Four stacks of three leaves carry the bowl of a vibratory feeder, guide it and throw it back after each pull of a magnet. This is one leaf.

- Each end is held by an M8 screw; the two screws are 60 mm apart.
- At each screw the leaf is clamped between flat discs of 18 mm diameter.
- A wall runs alongside, 10 mm from the line through the screws.
- One end moves 0.46 mm each way, square to the leaf's face, without tilting, 108 times a second, two shifts a day for years.
- Stiffness in that direction: 100 to 120 N/mm.
- The clamping screws are tightened to 35 Nm, and the leaf must not slip under them.
- Dry indoor air. The shop has no shot-peening plant.
- 3,600 a year.

Stiffness and fatigue settle this part together. Between the 18 mm discs 42 mm is free to bend. A leaf as wide as the discs, 18 mm, clears the wall by 1 mm. Stiffness is E·w·t³/L³, so 1.3 mm strip gives 206,000 x 18 x 1.3³ / 42³ = 110 N/mm. Flatwise stress is then 3·E·t·δ/L² = 210 MPa, fully reversed, which hardened spring steel should bear; an endurance test has to confirm it.

The 110 N/mm is a high estimate. The discs are round, so the free length grows from 42 mm in the middle of the leaf to 60 mm at its edges; reckoned as separate narrow strips, the leaf gives only 88 N/mm. The true stiffness lies between the two and may miss the 100 N/mm. Measure a clamped leaf before the strip is ordered. At worst it takes 1.4 mm strip: 88 x (1.4 / 1.3)³ = 110 N/mm, at 226 MPa.

Cracks would start at the edges. The leaf is therefore a plain strip without notches, 78 long with 6 mm corner radii. It is laser-cut with stock on the long edges, hardened and tempered, and the edges are ground to remove the cut surface. Tumbling rounds them, in the absence of peening.

The finish is blackening, since plating can embrittle hard steel. The 8.5 mm holes clear the M8 screws and lie under the discs, outside the bending length.

The part in CadQuery (millimetres):

```python
"""Leaf spring, finished. For the laser-cut blank, set stock to what is ground off each long edge."""

import cadquery as cq

CLEAR = {3: 3.4, 4: 4.5, 5: 5.5, 6: 6.6, 8: 8.5, 10: 11}
LEAF_W = 18
LEAF_T = 1.3
LEAF_SPAN = 60
LEAF_R = 6
LOWER, UPPER = (-LEAF_SPAN / 2, 0), (LEAF_SPAN / 2, 0)
stock = 0

leaf = (
    cq.Workplane("XY")
    .rect(LEAF_SPAN + LEAF_W, LEAF_W + 2 * stock)
    .extrude(LEAF_T)
    .edges("|Z")
    .fillet(LEAF_R)
    .cut(
        cq.Workplane("XY")
        .pushPoints([LOWER, UPPER])
        .circle(CLEAR[8] / 2)
        .extrude(LEAF_T)
    )
)

result = leaf
```
